- Job: hold the tail of a slim motor in its saddle, so that it cannot shake. The motor's front flange alone sets its position, so the hold must be soft and must not bend the motor.
- Datum: the motor's axis; x across, y toward the closed side of the saddle.
- Motor can: 16 mm diameter, in a silicone ring 1 mm thick and 3 mm long. The ring should end up squeezed by a quarter of its thickness.
- Saddle: a rib 8 mm wide along the axis, open toward −y. It offers one flat seat, at y −7, from x 8.75 to 15.8. The other side has none.
- Thread in that seat: M2.5 at x 11, for a screw 8 mm long that enters 4 mm.
- Environment: motor heat, and shocks as the ball strikes.
- Quantity: 12 a year.

The squeeze must not depend on how hard a student tightens the screw. So the clamp lands flat on its seat, and its shape sets the gap: the hollow's deepest point is 8.75 mm from the axis, which leaves 0.75 mm for the 1 mm ring.

With a seat on one side only, it becomes a finger, 20 × 8 mm and 4 mm thick, reaching from x 15 to −5 across the can. At the hollow 2.25 mm remains. I use 7075-T6 so that this thin part springs back instead of taking a set.

It is milled from bar. The hollow has a 10 mm radius, larger than the ring's, so it presses mainly at the middle and runs out through the free end. The 4 mm thickness also leaves the 8 mm screw its 4 mm of thread.

The part in CadQuery (millimetres):

```python
"""Tail clamp. About the motor's axis, with z = 0 in the middle of the rib's width; it is screwed down flat, so that its hollow squeezes the silicone ring by a set amount."""

import cadquery as cq

CLEARANCE = 2.8  # the clamp's own screw is M2.5
MOTOR_D = 16
SHROUD_BACK = -7
SADDLE = (16, 24)  # the ends of the rib along the motor; only the width between them counts here
CLAMP_SCREW, CLAMP_ENDS, CLAMP_T, CLAMP_HOLLOW = 11, (-5, 15), 4, 20
SADDLE_D = 17.5

hollow = (
    cq.Workplane("XY", origin=(0, (CLAMP_HOLLOW - SADDLE_D) / 2, 0))
    .circle(CLAMP_HOLLOW / 2)
    .extrude(MOTOR_D / 2, both=True)
)

result = (
    cq.Workplane("XZ", origin=(sum(CLAMP_ENDS) / 2, SHROUD_BACK, 0))
    .rect(CLAMP_ENDS[1] - CLAMP_ENDS[0], SADDLE[1] - SADDLE[0])
    .extrude(CLAMP_T)
    .edges("|Y")
    .fillet(1)
    .cut(hollow)
    .faces("<Y")
    .workplane(origin=(CLAMP_SCREW, 0, 0))
    .hole(CLEARANCE)
)
```
